An equipment shelf in a crawler's hull rests on one support along each side wall; 48 are needed a year. Distances run back from the hull's front face. The support is welded to the inner faces of two posts, which stand at 2 to 72 mm and 345 to 415 mm and are flush with each other. The shelf's underside lies on it, and ST4.8 tapping screws hold the shelf at 100 and 370 mm, 16 mm inward of the posts' faces.

On the left side only, the tips of two more shelf screws come through at 152 and 262 mm, 13 and 18 mm inward. Shelf and switchgear weigh about 5 kg, and a hand may strike the stop button with 300 N.

A shelf edge needs a flat seat and a wall to weld by, which is an angle. I use 30 × 30 × 3 mm in 6063-T6, sawn 393 mm long, so that it laps each post by 60 mm.

Between the posts 273 mm is free. A 300 N blow at the middle gives 20 N m, and over the angle's 0.65 cm³ that is about 31 MPa. The 3 mm leg also holds the tapping screws in 3.8 mm pilots.

One piece serves both sides: the two pilots are repeated in mirror image about the middle, four in all. Two 8 mm holes clear the tips of the other screws; on the right they stay empty.

CAD program (build123d, mm):

```python
"""Shelf ledge, drawn upside down: the shelf lies on the face at z = 0, and the leg along the posts hangs below it.

X = 0 is the middle of its length, 208.5 mm behind the hull's front face; X runs rearward on the left side and forward on the right.
Y runs inward from the posts' faces.
"""

import math
from build123d import *

FRAME_Y = 326
TUBE = 70
WALL = 3
INNER_Y = FRAME_Y - TUBE
PILOT = 3.8
LEDGE, LEDGE_X0, LEDGE_X1 = 30, 12, 405
SHELF_SCREW_X, SHELF_SCREW_Y = (100, 370), 240
TIP_HOLE = 8  # in the ledge, for the tip of a screw in the shelf
STOP_X = 210
STOP_Y = 218
BRACKET_SCREW = (52, 20)
CONTACTORS, CONTACTOR_EARS = ((262, -118, 0), (262, 118, 0)), 37  # x, y and turn on the shelf
RELAYS, RELAY_EARS = ((192, -175, 90), (195, 78, 90)), 35
FUSES, FUSE_EARS = ((160, -20, 0), (152, 190, 0)), 53
FUSE_BLOCK, BLOCK_EARS = (110, -150, 0), 55
CONVERTER, CONVERTER_EARS, LAMP_CLIP = (108, -30, 0), 38, (108, 26)
RECEIVER, RECEIVER_EARS = (345, -165, 0), 30
UP = Vector(0, 0, 1)
BASE = (Align.CENTER, Align.CENTER, Align.MIN)


def polar(radius, angles):
    return [(radius * math.cos(math.radians(a)), radius * math.sin(math.radians(a))) for a in angles]


def drill(holes):
    """Cuts holes given as (mouth, direction, diameter, depth)."""
    for mouth, along, d, depth in holes:
        with Locations(Plane(mouth, z_dir=along)):
            Cylinder(d / 2, depth, align=BASE, mode=Mode.SUBTRACT)


def wall_hole(mouth, along, d=PILOT, wall=WALL):
    return (mouth, tuple(along), d, wall + 1)


def ears(place, reach):
    x, y, turn = place
    return [(x + dx, y + dy) for dx, dy in polar(reach, (turn + 90, turn + 270))]


SHELF_UNITS = [*((p, CONTACTOR_EARS) for p in CONTACTORS), *((p, RELAY_EARS) for p in RELAYS), *((p, FUSE_EARS) for p in FUSES), (FUSE_BLOCK, BLOCK_EARS), (CONVERTER, CONVERTER_EARS), (RECEIVER, RECEIVER_EARS)]
SHELF_PILOTS = [*(spot for place, reach in SHELF_UNITS for spot in ears(place, reach)), *((STOP_X + BRACKET_SCREW[0], STOP_Y + s * BRACKET_SCREW[1]) for s in (-1, 1)), LAMP_CLIP]
LEDGE_X = (LEDGE_X0 + LEDGE_X1) / 2
LEDGE_HOLES = [*(wall_hole((s * (x - LEDGE_X), INNER_Y - SHELF_SCREW_Y, 0), UP) for x in SHELF_SCREW_X for s in (-1, 1)),
               *(wall_hole((x - LEDGE_X, INNER_Y - y, 0), UP, TIP_HOLE) for x, y in SHELF_PILOTS if y > INNER_Y - LEDGE - PILOT)]

with BuildPart() as angle:
    with BuildSketch(Plane.YZ):
        Rectangle(LEDGE, WALL, align=Align.MIN)
        Rectangle(WALL, LEDGE, align=Align.MIN)
    extrude(amount=(LEDGE_X1 - LEDGE_X0) / 2, both=True)
    drill(LEDGE_HOLES)

result = angle.part
```
